Needed: 20,000 minute hands a year for an indoor wall clock with a white dial, to be read from 20 m.

The hand sits on a shoulder of the minute shaft; measure heights from there. Above the shoulder the shaft is 4 mm in diameter with two flats 3.2 mm apart, threaded M4 x 0.5, and 2.5 mm long. A nut 2 mm high and 6.5 mm across goes on top.

The hour tube ends 0.6 mm below the shoulder, and the hour hand's blade is 3.5 mm below it. The second hand passes 4 mm above. The dial's minute track begins 160.5 mm from the axis, and the hand should point at it without covering it.

The shaft turns once an hour. Hold the moment of the hand's weight under 2 N mm.

Nut and shaft leave 0.5 mm for the hand, so it is flat 0.5 mm sheet: 5052-H32 aluminium, pierced and blanked in a progressive die and painted black.

The hole copies the shaft's two flats with 0.1 mm of play, so the shaft drives the hand positively. Before the nut is tight that play lets the hand turn about 2.5° each way, so it is held on the mark while the nut is tightened.

The blade reaches 152 mm, 8.5 mm short of the track. It is a plain bar 10.5 mm wide, which covers 1.8 minutes of arc at 20 m.

The weight's moment is 0.0141 g/mm x (152² - 37.5²) / 2 = 153 g mm, or 1.5 N mm. The 37.5 mm tail takes off only 6 % of it; the thin sheet does most to keep it low.

The model, in CadQuery:

```python
"""Minute hand. Driven by the I-shaft's flats, and clamped by its nut."""

import cadquery as cq

MINUTE_D = 4
MINUTE_FLATS = 3.2
HAND_W, HAND_TAIL, HAND_CORNER = 10.5, 37.5, 0.3
HAND_T, SEAT_PLAY = 0.5, 0.1
MINUTE_L = 152


def bar(reach):
    return (
        cq.Workplane("XY", origin=(0, -HAND_TAIL, 0))
        .box(HAND_W, HAND_TAIL + reach, HAND_T, centered=(True, False, False))
        .edges("|Z")
        .fillet(HAND_CORNER)
    )


def flatted(diameter, flats):
    """Section of the I-shaft, as thick as the hand; its flats run along y."""
    sides = cq.Workplane("XY").rect(flats, diameter + 1).extrude(HAND_T)
    return cq.Workplane("XY").circle(diameter / 2).extrude(HAND_T).intersect(sides)


hand = bar(MINUTE_L).cut(flatted(MINUTE_D + SEAT_PLAY, MINUTE_FLATS + SEAT_PLAY))

result = hand
```
